A steering gearmotor sits on a 4.76 mm plate with its shaft hanging through, and the tooth load would bend that shaft. Support its lower end.

Heights are below the plate's underside, positions from the shaft axis. The 12 mm shaft ends at 40.5 mm. Its pinion, 30 mm across, fills 12.7 to 29.7 mm. The driven gear, 111 mm across, has its axis 67.5 mm away and fills 13.7 to 28.7 mm. The gearmotor has four M5 threads, 10 mm deep, on a 45 mm circle at 45 degrees to the line between the gears; two can be yours. A grease tub surrounds everything, with 29 mm radius round the shaft and its floor at 44.1 mm.

Use a 6001 bearing (12 x 28 x 8). It takes about 1 kN at peak steering torque. Thirty a year, one per robot.

The bearing must hang below the pinion, yet the gear has to reach the teeth from one side. So I make a cup and open its wall. It is turned from 6061, which is light and quick to cut, then drilled and milled.

The outside is 56 mm, 1 mm inside the tub's wall, and the height of 41 mm leaves 3 mm to its floor. A 32 mm bore clears the pinion by 1 mm all round and runs 30.5 mm deep, just past its end. Below it a 24 mm lip stops the bearing, which presses into a 27.98 mm seat from underneath.

Toward the gear, the wall is milled away from 9 mm off the axis. The gear's teeth come to 12 mm, so 3 mm stay free. The floor remains a whole ring round the bearing.

Two long M5 screws pass through the thick wall on the far side into the gearmotor. Their heads sink 5 mm into counterbores, clear of the tub.

The part in FreeCAD (millimetres):

```python
"""Pinion housing. Hangs under the steering plate by two of the gearmotor's screws, open toward the gear, and bears the shaft beyond the pinion."""

from math import cos, radians, sin

import FreeCAD as App
import Part
from FreeCAD import Vector

CLEAR = {3: 3.4, 4: 4.5, 5: 5.5, 6: 6.6, 8: 9, 10: 11}
PRESS = 0.02
LEAD_IN = 0.5
STEER_MOTOR_BOLTS = 45
OUTBOARD_D, OUTBOARD_H, OUTBOARD_ROOM, OUTBOARD_STEP = 56, 41, 30.5, -9  # the housing of the pinion's second bearing


def polar(r, angle, centre=(0, 0)):
    return centre[0] + r * cos(radians(angle)), centre[1] + r * sin(radians(angle))


def bolt_circle(d, count, start=0, centre=(0, 0)):
    return [polar(d / 2, start + 360 * k / count, centre) for k in range(count)]


def block(x, y, z):
    """A box between two values on each axis."""
    return Part.makeBox(*(abs(b - a) for a, b in (x, y, z)), Vector(min(x), min(y), min(z)))


def rods(z, points, d, height):
    """Cylinders that stand on a level."""
    return [Part.makeCylinder(d / 2, height, Vector(x, y, z)) for x, y in points]


def turned(profile):
    """A profile of (radius, z) revolved about Z."""
    points = [Vector(r, 0, z) for r, z in profile]
    face = Part.Face(Part.makePolygon(points + points[:1]))
    return face.revolve(Vector(0, 0, 0), Vector(0, 0, 1), 360)


OUTBOARD_SEAT = (28 - PRESS) / 2  # bearing 6001
OUTBOARD_SCREWS, OUTBOARD_HEADS = bolt_circle(STEER_MOTOR_BOLTS, 4, 45)[:2], 5
OUTBOARD = [(16, 0), (OUTBOARD_D / 2, 0), (OUTBOARD_D / 2, 1 - OUTBOARD_H), (OUTBOARD_D / 2 - 1, -OUTBOARD_H), (OUTBOARD_SEAT + LEAD_IN, -OUTBOARD_H), (OUTBOARD_SEAT, LEAD_IN - OUTBOARD_H),
            (OUTBOARD_SEAT, 8 - OUTBOARD_H), (12, 8 - OUTBOARD_H), (12, -OUTBOARD_ROOM), (16, -OUTBOARD_ROOM)]

p = turned(OUTBOARD)
p = p.cut(block((-OUTBOARD_D, OUTBOARD_D), (-OUTBOARD_D, OUTBOARD_STEP), (-OUTBOARD_ROOM, 0))).removeSplitter()
p = p.cut(rods(-OUTBOARD_H, OUTBOARD_SCREWS, CLEAR[5], OUTBOARD_H))
p = p.cut(rods(-OUTBOARD_H, OUTBOARD_SCREWS, 9, OUTBOARD_HEADS))

result = p
Part.show(result)
```
